A leaning steel duct guides the cable harness up beside the shoulder of a handling arm. What's missing is the base that joins it to the arm's turret.

The seat on the turret is a machined pad, 160 × 104 mm; its centre is the origin. It has four M8 threads at (±67, ±25) mm. The duct is a 110 × 60 mm box section with 3 mm walls, 340 mm long, and is welded on centrally. It leans 38° along y, so its foot covers 110 mm in x and 76 mm in y. The harness enters through the duct's side, not from below.

If the harness snags, allow for 200 N at the top of the duct, in any direction. The duct must unscrew for service. Quantity: 12 a year.

The job needs a flat plate with room for a weld all round and for four screws outside the duct. I cut it by laser from 8 mm S235, the same steel as the duct, and powder coat the two together.

The plate is 156 × 100 mm with 12 mm corners, so it stays 2 mm inside the pad. In y it stands 12 mm clear of the duct on each side for the weld. Four 9 mm holes match the threads. An M8 head is 13 mm across, which leaves 5.5 mm between it and the duct's wall.

A snag along y is the worst. It gives at most 200 × 0.34 = 68 N·m, or about 1.4 kN on one pair of screws, 50 mm from the other. With 12 mm from duct to screw, the plate sees about 15 MPa. Strength therefore doesn't set the thickness.

The part in FreeCAD (millimetres):

```python
"""Guard foot."""

import FreeCAD as App
import Part
from FreeCAD import Vector


def corners(w, h, x=0, y=0):
    return [(x + i * w / 2, y + j * h / 2) for i, j in ((1, 1), (-1, 1), (-1, -1), (1, -1))]


GUARD_FOOT = (156, 100, 8)
GUARD_SCREWS = corners(134, 50)
CLEAR = {3: 3.4, 4: 4.5, 5: 5.5, 6: 6.6, 8: 9, 10: 11, 12: 13.5, 16: 17.5, 20: 22}

length, width, thickness = GUARD_FOOT
plate = Part.makeBox(length, width, thickness, Vector(-length / 2, -width / 2, 0))
upright = [e for e in plate.Edges if abs(e.BoundBox.ZLength - thickness) < 0.01]
plate = plate.makeFillet(12, upright)

holes = [Part.makeCylinder(CLEAR[8] / 2, thickness + 2, Vector(x, y, -1)) for x, y in GUARD_SCREWS]

result = plate.cut(holes)
Part.show(result)
```
